A 15 × 28 × 7 mm ball bearing must be held square in a 3 mm sheet-steel upright, too thin to seat it directly. The sheet has a 32.2 mm hole and three M4 threads on a 41 mm circle around it. The bearing's outer face must lie 4 mm outside the sheet, and a lever swings past 4 mm beyond that face. The joint tilts a ball launcher's head through 40°, and the recoil of a shot loads the bearing with up to 1.3 kN radially. Each machine takes two, 6,000 a year.

The sheet gives only 3 mm of length for a 7 mm bearing, so the housing brings its own full-width seat. It is turned from 6061-T6 bar, and the seat is bored with the pilot held in a collet, so that they run true to each other.

The seat is 27.99 mm across and 7 mm deep. The outer ring is pressed in flush and stops on a shoulder with a 24 mm bore, which leaves the inner ring free. At 1.3 kN the seat sees 1,300 / (28 × 7) = 7 MPa.

A 32 mm pilot locates the housing in the sheet and leaves a 2 mm wall round the bearing. The flange is 49 mm across and 4 mm thick, which sets the bearing's face where it is wanted. Three 4.5 mm holes take the screws; only low heads fit under the lever.

The model, in build123d:

```python
"""Bearing housing. Flanged seat for a 6902 bearing; z = 0 is the seat's mouth."""

import math
from build123d import *

CLEAR = {3: 3.4, 4: 4.5, 5: 5.5, 6: 6.6}  # ISO 273 clearance holes
BEARING, BEARING_SEAT = (15, 28, 7), 27.99  # 6902, pressed into an M7 seat
HOUSING_FLANGE, HOUSING_D, HOUSING_L, HOUSING_BORE, HOUSING_PCD = (49, 4), 32, 9, 24, 41


def polar(r, angle):
    return r * math.cos(math.radians(angle)), r * math.sin(math.radians(angle))


def ring(diameter, count, start=45):
    return [Pos(*polar(diameter / 2, start + k * 360 / count)) for k in range(count)]


HOUSING_HOLES = ring(HOUSING_PCD, 3, 60)


def shape(*corners):
    """A face through corners (x, y) or (x, y, radius)."""
    with BuildSketch(mode=Mode.PRIVATE) as sketch:
        Polygon(*(c[:2] for c in corners), align=None)
        for *at, radius in (c for c in corners if len(c) == 3 and c[2]):
            fillet(sketch.vertices().sort_by_distance((*at, 0))[0], radius)
    face = sketch.sketch_local.face()
    return face if face.normal_at().Z > 0 else -face


def turned(*corners):
    """A solid of revolution about z through corners (r, z) or (r, z, radius)."""
    return Solid.revolve(Plane.XZ * shape(*corners), 360, Axis.Z)


(flange_d, flange_t), seat, width, pilot = HOUSING_FLANGE, BEARING_SEAT / 2, BEARING[2], HOUSING_D / 2
with BuildPart() as housing:
    add(turned((seat + 0.5, 0), (flange_d / 2 - 0.5, 0), (flange_d / 2, 0.5), (flange_d / 2, flange_t - 0.5), (flange_d / 2 - 0.5, flange_t), (pilot, flange_t),
               (pilot, HOUSING_L - 0.5), (pilot - 0.5, HOUSING_L), (HOUSING_BORE / 2, HOUSING_L), (HOUSING_BORE / 2, width), (seat, width), (seat, 0.5)))
    with Locations(*HOUSING_HOLES):
        Hole(CLEAR[4] / 2)

result = housing.part
```
